- Keeps a swivelling caster fork from dropping out of its bearing when the wheel leaves the ground.
- Datum: the upper face of the bearing, which is 20 mm in bore, 42 mm outside and 16 mm wide. Its inner ring's face reaches a diameter of 27 mm.
- The fork's 20 mm kingpin ends 0.3 mm below the datum, with an M5 thread in its end. The part must clamp the inner ring and turn with it.
- A fixed ring with a 37 mm bore stands round the part. A fixed cover closes the space 4 mm above the datum.
- Load: fork and wheel, about 6 kg, taken at 5 g: 300 N.
- Damp and dirt can get in. Two a machine, 20 a year.

Height decides this part. Only 4 mm lie between the bearing and the cover, and a cylindrical M5 head is 5 mm high on its own. The disc is therefore 3.5 mm thick and takes a countersunk screw that ends flush, leaving 0.5 mm to the cover. The countersink is 11.3 mm wide and 2.9 mm deep, so 0.6 mm of straight hole remains under it.

A diameter of 26 mm stays on the inner ring and keeps 5.5 mm away from the fixed ring all round. Because the kingpin stops 0.3 mm short, the screw draws the disc onto the ring and not onto the pin. With 300 N on about 175 mm² of contact the pressure is under 2 MPa.

It is turned from stainless bar, which needs no coating in the damp. The edges have a 0.5 mm chamfer.

The model, in FreeCAD:

```python
"""Retainer."""

import FreeCAD as App
import Part
from FreeCAD import Vector

Z = Vector(0, 0, 1)
CLEAR = {3: 3.4, 4: 4.5, 5: 5.5, 6: 6.6, 8: 8.5, 10: 10.5}
EDGE = 0.5  # lead-in on turned ends and bores
RACE = 26
RETAINER_T = 3.5

d = CLEAR[5]
sink = 11.3
at = Vector(0, 0, RETAINER_T)

part = Part.makeCylinder(RACE / 2, RETAINER_T)
part = part.makeChamfer(EDGE, [e for e in part.Edges if isinstance(e.Curve, Part.Circle)])

hole = Part.makeCylinder(d / 2, RETAINER_T, at, -Z)
countersink = Part.makeCone(sink / 2, d / 2, (sink - d) / 2, at, -Z)

result = part.cut(hole).cut(countersink).removeSplitter()
Part.show(result)
```
